Job: carry one arm of a humanoid robot out from its chest. Positions are distances x from the trunk's axis.

The inner end lies in a channel of the chest yoke, 20.26 wide, which ends at x = 80. Two M4 bolts pass through vertically at x = 41 and 71. The outer end enters a 20.26 mm square socket, from x = 223 to its floor at 241, and an M5 screw along the axis pulls it home. M4 fixings also hold the channel's front at x = 71, the socket's sides, a lifting bracket from below at x = 100, and a cable clip behind at x = 200. We may want to shift the bracket and the clip later. Nothing fixes to the top between yoke and socket.

Peak loads are 40 N m of bending at the yoke's edge and 15 N m of twist. Keep the twist below 3 degrees. The robot works indoors, and we need four a year.

Fixings on three sides, two of them movable, call for slotted profile with sliding nuts. A standard 20 mm section in 6063-T6 fits both neighbours and needs only sawing, drilling and one tapped end.

I choose the type with one closed face and lay that face on top, where no nut is needed. It closes one chamber of the section, which helps against twist. Over the free 143 mm between yoke and socket I expect about 2 degrees at 15 N m. That is an estimate, so the first beam should be loaded and measured.

The length is 206 mm, from x = 35 to the socket's floor. That puts 45 mm in the yoke's channel, with both bolts well apart. Their 4.5 mm holes go straight through, 6 and 36 mm from the inner end. The core is tapped M5, 14 mm deep, at the outer end.

The part in FreeCAD (millimetres):

```python
"""Shoulder beam, drawn along z: z = 0 is its inner end, at the brief's x = 35, and z runs outward. Here +x is up."""

import FreeCAD as App
import Part
from FreeCAD import Vector

CLEAR = {2: 2.4, 2.5: 2.9, 3: 3.4, 4: 4.5, 5: 5.5, 6: 6.6}
BEAM = (20, 2.5, 5.2, 1.8, 6.3, 11, 4.2, 5, 1.7)
BEAM_ROOT = 35
BEAM_BOLTS = (41, 71)
POST_X = 241
X = Vector(1, 0, 0)
Z = Vector(0, 0, 1)


def both_sides(*points):
    """The outline whose right half is given."""
    spots = [Vector(x, y, 0) for x, y in points]
    spots += [Vector(-x, y, 0) for x, y in reversed(points)]
    return Part.Face(Part.makePolygon(spots + spots[:1]))


BEAM_L = POST_X - BEAM_ROOT


def slotted_beam():
    """The profile with one closed face, which lies on top and stiffens it in twist."""
    size, corner, slot, lip, deep, wide, core, _, web = BEAM
    half = size / 2
    shape = Part.makeBox(size, size, BEAM_L, Vector(-half, -half, 0))
    shape = shape.makeFillet(corner, [e for e in shape.Edges if abs(e.Length - BEAM_L) < 1e-6])

    chamber = [(half - deep - web, half - deep), (wide / 2, wide / 2 + web), (wide / 2, half - lip)]
    mouth = [(slot / 2, half - lip), (slot / 2, half + 1)]
    open_slot = both_sides(*chamber, *mouth).extrude(Z * BEAM_L)
    closed_slot = both_sides(*chamber).extrude(Z * BEAM_L)

    for angle in (0, 90, 180):
        shape = shape.cut(open_slot.rotated(Vector(0, 0, 0), Z, angle))
    shape = shape.cut(closed_slot.rotated(Vector(0, 0, 0), Z, 270))
    return shape.cut(Part.makeCylinder(core / 2, BEAM_L))


beam = slotted_beam()
beam = beam.cut(Part.makeCylinder(BEAM[7] / 2, 14, Vector(0, 0, BEAM_L - 14)))
for x in BEAM_BOLTS:
    beam = beam.cut(Part.makeCylinder(CLEAR[4] / 2, BEAM[0], Vector(-BEAM[0] / 2, 0, x - BEAM_ROOT), X))

result = beam.removeSplitter()
Part.show(result)
```
